A robot's electronics sit in a sheet-metal tray that is open at both ends. Each end needs a wall that shuts it and carries a cooling fan. Origin: the outer face of the tray's back plate, at mid height; y toward the tray's front, z up, x out from the tray's end.

- Opening: 221 mm high inside and 225 over the tray's sheets, closed at the front by a cover at y 89.
- The back plate has two M4 nuts, 9 mm in from the end, at z ±25. Screws come from behind it.
- Fan: 80 × 80 × 20 mm, 70 g, screwed at two opposite corners of a 71.5 mm square, from outside.
- Cables leave through two grommets for 32 mm holes in 2 mm sheet.
- The body's side leaves 28 mm beyond the tray's end, fan included.
- Both ends should take the same piece.
- 800 a year.

There is almost no load here, so room and symmetry decide. The wall is 2 mm aluminium, the thickness the grommets want, laser-cut and bent once.

It stands 2 mm off the tray's end and is 224 mm high. With the fan outside, the stack ends 24 mm out, or 26 over the screw heads, within the 28 mm allowed. A flange 72 mm high folds round behind the back plate and takes the two screws. Above and below it the wall is cut back to where the bend begins, so that the flange folds without tearing.

The 2 mm are the bend's inside radius, which has to clear the back plate's edge. Left open, the gap would be a slit all round except at the flange: about 550 mm of it, or 11 cm² beside the 45 cm² of the fan's opening, through which air would pass by the electronics. So aluminium tape 25 mm wide closes it from outside, 0.55 m at each end: along the top, bottom and back before the tray goes into the robot, and along the front once the cover is on. Beside the fan only 3 mm of the wall's face are free at the front, so there the tape folds round the wall's edge as far as the fan's frame, and has most of its width on the cover. Whoever takes the cover off must cut the front strips, and stick on new ones afterwards.

The fan sits at mid height, 46 mm from the back plate, over a 76 mm opening; 5 mm of metal remain at the front edge. Its screws go into two pressed-in M4 nuts, as 2 mm of aluminium is too thin for a good thread. The cable holes lie above and below the fan, at z ±78.

Everything is symmetrical about mid height or unchanged by a half turn, so one piece turned over fits the other end.

CAD program (CadQuery, mm):

```python
"""Box end. Shuts an end of the control box, and carries a fan.

The brief's origin lies at x 200, y 258, z 0 here; the axes point the same way.
Aluminium tape closes the 2 mm gap between the tray's end and the wall.
"""

import cadquery as cq

VENT_Z = 738
TRAY_HALF, TRAY_Y, TRAY_LIP_Y, TRAY_TOP, TRAY_T = 200, 258, 345, 848, 2
BOX_END_X, BOX_FLANGE = TRAY_HALF + TRAY_T, 36
FAN_SIZE = 80
FAN_HOLES = 71.5
FAN_Y = 304
BOX_HOLE_D = 32
BOX_HOLE_Y = 322
BOX_HOLE_RISE = 78
CLINCH = {4: (5.4, 7.9, 2), 5: (6.4, 8.7, 2), 6: (8.7, 11, 4)}  # self-clinching nuts: hole, body, height
SIDES = (1, -1)
CLEAR = {3: 3.4, 4: 4.5, 5: 5.5, 6: 6.6, 8: 9}

FAN_HOLE_AT = [(FAN_Y + s * FAN_HOLES / 2, s * FAN_HOLES / 2) for s in SIDES]
BOX_HOLES = [(BOX_HOLE_Y, s * BOX_HOLE_RISE) for s in SIDES]
END_HOLES = [(TRAY_HALF - 9, s * 25) for s in SIDES]

half_width = TRAY_TOP + TRAY_T - VENT_Z
inner = (BOX_END_X, TRAY_Y)
outer = (BOX_END_X + TRAY_T, TRAY_Y - TRAY_T)
corners = [
    (TRAY_HALF - 18, TRAY_Y - TRAY_T),
    outer,
    (BOX_END_X + TRAY_T, TRAY_LIP_Y + TRAY_T),
    (BOX_END_X, TRAY_LIP_Y + TRAY_T),
    inner,
    (TRAY_HALF - 18, TRAY_Y),
]

# The bent sheet
end = (
    cq.Workplane("XY", origin=(0, 0, -half_width))
    .polyline(corners)
    .close()
    .extrude(2 * half_width)
    .edges(cq.selectors.NearestToPointSelector((*inner, 0)))
    .fillet(TRAY_T)
    .edges(cq.selectors.NearestToPointSelector((*outer, 0)))
    .fillet(2 * TRAY_T)
)

# The flange is left only in the middle
for side in SIDES:
    end = end.cut(
        cq.Workplane("XY", origin=(0, 0, side * (BOX_FLANGE + 200) / 2))
        .box(2 * TRAY_HALF, TRAY_Y + TRAY_T, 200 - BOX_FLANGE, centered=(False, False, True))
    )

# Holes in the wall: the fan's opening, its nuts, and the box holes
wall_holes = (
    cq.Workplane("YZ", origin=(BOX_END_X, 0, 0))
    .moveTo(FAN_Y, 0)
    .circle((FAN_SIZE - 4) / 2)
    .pushPoints(FAN_HOLE_AT)
    .circle(CLINCH[4][0] / 2)
    .pushPoints(BOX_HOLES)
    .circle(BOX_HOLE_D / 2)
    .extrude(TRAY_T)
)

# Screw holes in the flange
flange_holes = (
    cq.Workplane("XZ", origin=(0, TRAY_Y, 0))
    .pushPoints(END_HOLES)
    .circle(CLEAR[4] / 2)
    .extrude(TRAY_T)
)

result = end.cut(wall_holes).cut(flange_holes)
```
